At the front of an underwater gripper, this part carries two jaws and lets a sliding fork pass between them. Take the flat front face of the gland behind it as datum, forward positive.

- Gland: face 34.1 mm across, flush with the end of the 36 mm tube round it; central nose 17.9 mm, 4 mm long, with a wiper lip of 9.6 mm reaching +5.5 mm; four M3 threads, 7.5 mm deep, on a 25 mm circle, in line with and square to the pins.
- Jaw pivots: +37 mm, 21.5 mm either side of the axis; 4.93 mm pins with 24.3 mm between head and clip.
- Each jaw with its bushes is 10 mm thick and swings 16°.
- Fork: 10.6 mm wide, as high as the pins' grip, on an 8 mm rod; its rear end comes back to +17.3 mm.
- Load: about 540 N on each pivot when the jaws work at their tips, mostly along the axis, either way.
- Permanent use in sea water; 800 pieces a year.

The outside is a 36 mm barrel that flares to two ears, so a lathe makes the cone and bores, and milling gives the rest: flats, ears and slots. It is 6061-T6, anodised in every hole because stainless pins sit there in sea water.

Two slots cross on the axis. The fork's is 11 mm wide, 0.2 mm clear each side; the jaws' is 10.3 mm. Both end at +15.5 mm, 1.8 mm behind the fork's last position. At 24 mm over the flats, each ear has two walls of 6.85 mm, and 540 N on a 5 mm pin gives 540 / (2 × 5 × 6.85) = 8 MPa.

The four M3 screws lie in the slots' end walls, where a long key reaches them from the front. Opening against an obstacle pulls the yoke off the gland with up to 1,060 N, 265 N a screw or about 53 MPa. An 18 mm counterbore centres it on the gland's nose, and a 10 mm hole clears rod and wiper.

The part in CadQuery (millimetres):

```python
"""Yoke. x runs to the rear from 0 at the jaw pivots, so the gland's front face is at x = 37 and forward is -x; the pins lie along z."""

import math
import cadquery as cq

BREAK = 0.3  # small edges
LEAD_IN = 0.5  # mouths of the slots and of the rear bore
CLEARANCE = {2: 2.4, 2.5: 2.9, 3: 3.4, 4: 4.5}  # ISO 273 medium
FRONT_D = 36
JAW_THICK = 8
PIVOT_Y = 21.5
PIN_D = 5
BUSH_FLANGE = 1
YOKE_FRONT, YOKE_BACK = -6, 37
YOKE_HEIGHT, YOKE_FLARE = 24, 17.5  # over the flats; half angle of the flanks
EAR_RADIUS, CREASE_RADIUS, EDGE_BLEND = 6.5, 5, 1.5
CREASE_Y = math.sqrt((FRONT_D / 2 + CREASE_RADIUS) ** 2 - (YOKE_HEIGHT / 2 + CREASE_RADIUS) ** 2)  # where the flats begin
CLEVIS_SLOT, SLOT_END, CLEVIS_SLOT_RADIUS = 11, 21.5, 2.3
JAW_SLOT, JAW_SLOT_RADIUS = JAW_THICK + 2 * BUSH_FLANGE + 0.3, 0.76
ROD_HOLE = 10
YOKE_SCREW_CIRCLE = 25
YOKE_SCREW_GRIP = 10
YOKE_COUNTERBORE = 6
NOSE_D = 18
NOSE_LENGTH = 4
NOSE_END_PLAY = 0.2


def flank_radius(x):
    """Radius of the yoke's conical flanks."""
    return FRONT_D / 2 + (YOKE_BACK - x) * math.tan(math.radians(YOKE_FLARE))


def yoke_section():
    """Barrel between the creases, seen along the tube."""
    top, flat = FRONT_D / 2, YOKE_HEIGHT / 2
    crease_z = flat + CREASE_RADIUS  # centre of the crease arc
    angle = math.atan2(CREASE_Y, crease_z)
    ty, tz = top * math.sin(angle), top * math.cos(angle)  # where the crease meets the barrel
    my = CREASE_Y - CREASE_RADIUS * math.sin(angle / 2)
    mz = crease_z - CREASE_RADIUS * math.cos(angle / 2)
    return (
        cq.Workplane("YZ")
        .moveTo(-ty, tz)
        .threePointArc((0, top), (ty, tz))
        .threePointArc((my, mz), (CREASE_Y, flat))
        .lineTo(CREASE_Y, -flat)
        .threePointArc((my, -mz), (ty, -tz))
        .threePointArc((0, -top), (-ty, -tz))
        .threePointArc((-my, -mz), (-CREASE_Y, -flat))
        .lineTo(-CREASE_Y, flat)
        .threePointArc((-my, mz), (-ty, tz))
        .close()
    )


def ear_outline():
    """The wings from above: their ears are round about the pivots."""
    side = PIVOT_Y + EAR_RADIUS
    return (
        cq.Workplane("XY")
        .moveTo(YOKE_BACK, side)
        .lineTo(0, side)
        .tangentArcPoint((-EAR_RADIUS, PIVOT_Y), relative=False)
        .lineTo(-EAR_RADIUS, -PIVOT_Y)
        .tangentArcPoint((0, -side), relative=False)
        .lineTo(YOKE_BACK, -side)
        .close()
    )


wide = flank_radius(YOKE_FRONT)
flank = (
    cq.Workplane("XY")
    .polyline([(YOKE_FRONT, 0), (YOKE_BACK, 0), (YOKE_BACK, FRONT_D / 2), (YOKE_FRONT, wide)])
    .close()
    .revolve(360, (0, 0, 0), (1, 0, 0))
)
yoke = flank.intersect(ear_outline().extrude(YOKE_HEIGHT / 2, both=True))
yoke = yoke.faces("|Z").edges("not %LINE").fillet(EDGE_BLEND)

barrel = flank.intersect(yoke_section().extrude(YOKE_BACK, both=True))
yoke = yoke.union(barrel)

for plane, width, radius in (("XY", CLEVIS_SLOT, CLEVIS_SLOT_RADIUS), ("XZ", JAW_SLOT, JAW_SLOT_RADIUS)):
    outline = cq.Sketch().rect(YOKE_BACK, width).vertices().fillet(radius)
    slot = (
        cq.Workplane(plane, origin=(SLOT_END - YOKE_BACK / 2, 0, 0))
        .placeSketch(outline)
        .extrude(wide, both=True)
    )
    mouth = (
        cq.Workplane(plane)
        .polyline([
            (YOKE_FRONT, -width / 2 - LEAD_IN),
            (YOKE_FRONT + LEAD_IN, -width / 2),
            (YOKE_FRONT + LEAD_IN, width / 2),
            (YOKE_FRONT, width / 2 + LEAD_IN),
        ])
        .close()
        .extrude(wide, both=True)
    )
    yoke = yoke.cut(slot).cut(mouth)

yoke = (
    yoke.copyWorkplane(cq.Workplane("XY", origin=(0, 0, YOKE_HEIGHT / 2)))
    .pushPoints([(0, -PIVOT_Y), (0, PIVOT_Y)])
    .hole(PIN_D)  # H7, both ears in line
)
yoke = (
    yoke.edges("%CIRCLE")
    .filter(lambda e: e.IsClosed() and abs(abs(e.Center().z) - YOKE_HEIGHT / 2) < 0.01)
    .chamfer(BREAK)
)
yoke = (
    yoke.copyWorkplane(cq.Workplane("YZ", origin=(YOKE_BACK, 0, 0)))
    .cboreHole(ROD_HOLE, NOSE_D, NOSE_LENGTH + NOSE_END_PLAY)  # takes the gland's nose
)
yoke = yoke.faces(">X").edges(cq.selectors.RadiusNthSelector(0)).chamfer(LEAD_IN)
yoke = (
    yoke.copyWorkplane(cq.Workplane("ZY", origin=(SLOT_END, 0, 0)))
    .polarArray(YOKE_SCREW_CIRCLE / 2, 0, 360, 4)
    .cboreHole(CLEARANCE[3], YOKE_COUNTERBORE, YOKE_BACK - SLOT_END - YOKE_SCREW_GRIP, YOKE_BACK)
)

result = yoke
```
